A submerged pool cleaner is too heavy to hold itself on a wall. A float under the front of its deck must give at least 6.5 N of net lift.

Datum: floor below the machine's centre; y forward, z up, in mm.

- Deck above: underside at z 146 at y 104, falling forward at 9°
- Rollers below: tops at z 90, y 150
- Centre support, 6 thick: top at z 96, to be rested on
- Tub wall behind: y 102, with two guide ribs within 6 of the middle that reach y 110
- Skirt in front: inside at y 177 at z 96, curving back to about y 160 at z 138
- Pads under the deck at 140 either side of the middle
- Three 8 mm bosses, tapering to 7.5 mm at the tip, hang from the deck at y 134, in the middle and 100 either side, down to z 130.6

Depth is 3 m. The float cannot be reached in use. Yearly need: 20,000.

Lift needs volume, so the block fills the room between deck, skirt and rollers: 276 mm wide at the foot with a section of about 2,950 mm², or 0.81 litre. That displaces 7.9 N of water. At 55 g/l the foam weighs about 0.4 N, which leaves 7.5 N.

Closed cells keep water out at 30 kPa. The foam is pressed in a shut mould, which gives the wedge its finished shape without cutting. Upright ends, back and notch would drag in the mould over up to 50 mm of height. So the ends and back lean in by 1° toward the top, and the notch widens by 1° a side, which costs about 0.1 N of lift.

The underside is flat at z 96, resting on the support and 6 mm above the rollers. The front edge is rounded to follow the skirt.

Three holes, tapering from 7.4 to 6.9 mm, are nearly 0.6 mm tighter than the bosses all along and grip them, so the float stays up during assembly without glue or screws. A notch at the back, 13 mm wide at the foot, clears the tub's guide ribs.

CAD program (FreeCAD, mm):

```python
"""Front float. y runs to the rear here, so the brief's forward distances are negative."""

import math
import FreeCAD as App
import Part
from FreeCAD import Vector

DRAFT = 1
TILT = 9  # the deck and the body's seam just above it rise to the rear
SEAM_Z = 169
BOSS = {2.9: 6.5, 3.5: 7.5, 4.2: 8.5}
SKIRT_SCREWS = {-1: [(x, -134) for x in (-100, 0, 100)], 1: [(x, 144) for x in (-90, 0, 90)]}
SUPPORT_HALF, SUPPORT_TOP = 3, 96
TUB_Y = 100.5
TUB_WALL = 3
DECK_TOP = -3.2
TRIM_HALF, TRIM_Y = 138, 104  # with the rear float, 1.6 litres of foam bring the machine's weight in water down to 5 N, which the jet's 13 N holds on a wall


def tan(angle):
    return math.tan(math.radians(angle))


def seam_z(y, above=0):
    return SEAM_Z + y * tan(TILT) + above / math.cos(math.radians(TILT))


def outline(corners, x):
    """A closed wire through corners (y, z, radius), in the plane at x."""
    points = [Vector(x, y, z) for y, z, _ in corners]
    turns = []
    for k, p in enumerate(points):
        u = (p - points[k - 1]).normalize()
        v = (points[(k + 1) % len(points)] - p).normalize()
        inward = (v - u).normalize()
        half = u.getAngle(v) / 2
        r = corners[k][2]
        turns.append((p - u * (r * math.tan(half)), p + inward * (r * (1 / math.cos(half) - 1)), p + v * (r * math.tan(half))))
    edges = []
    for (a, m, b), following in zip(turns, turns[1:] + turns[:1]):
        edges.append(Part.Arc(a, m, b).toShape())
        edges.append(Part.LineSegment(b, following[0]).toShape())
    return Part.Wire(edges)


def prism(corners, x0, x1):
    """An outline in y and z, extruded from x0 to x1."""
    return Part.Face(outline(corners, x0)).extrude(Vector(x1 - x0, 0, 0))


def peg(d, spot, z0, z1, draft):
    """A round boss or hole, d across at z0, that narrows toward z1 by the draft."""
    height = abs(z1 - z0)
    return Part.makeCone(d / 2, d / 2 - height * tan(draft), height, Vector(*spot, z0), Vector(0, 0, z1 - z0))


def brick(x0, x1, y0, y1, z0, z1, draft):
    """A block, true at z0, that narrows toward z1 by the draft."""
    y0, y1 = sorted((y0, y1))
    wires = []
    for z, inset in [(z0, 0), (z1, abs(z1 - z0) * tan(draft))]:
        a, b, c, d = x0 + inset, x1 - inset, y0 + inset, y1 - inset
        wires.append(Part.makePolygon([Vector(a, c, z), Vector(b, c, z), Vector(b, d, z), Vector(a, d, z), Vector(a, c, z)]))
    return Part.makeLoft(wires, True, True)


def skirt_seat(y):
    return seam_z(y) - 4.2


end = -1


def under_deck(y):
    return end * y, seam_z(end * y, DECK_TOP - TUB_WALL - 0.2), 3


outer = [(123, SUPPORT_TOP, 3), under_deck(155)] if end > 0 else [(-174.5, SUPPORT_TOP, 3), (-173, 122, 12), under_deck(158)]
part = prism([(end * TRIM_Y, SUPPORT_TOP, 3), *outer, under_deck(TRIM_Y + 50 * tan(DRAFT))], -TRIM_HALF, TRIM_HALF)  # the back, 50 high, leans in for the mould
part = part.common(brick(-TRIM_HALF, TRIM_HALF, end * 90, end * 190, SUPPORT_TOP - 1, 160, DRAFT))  # and so do the ends
part = part.cut([peg(BOSS[3.5], (x, y), skirt_seat(y) + 2, skirt_seat(y) - 14, DRAFT) for x, y in SKIRT_SCREWS[end]])
part = part.cut(brick(-SUPPORT_HALF - 3.5, SUPPORT_HALF + 3.5, end * TUB_Y, end * (TUB_Y + 10), SUPPORT_TOP - 1, 160, -DRAFT))  # widens toward the top

result = part
Part.show(result)
```
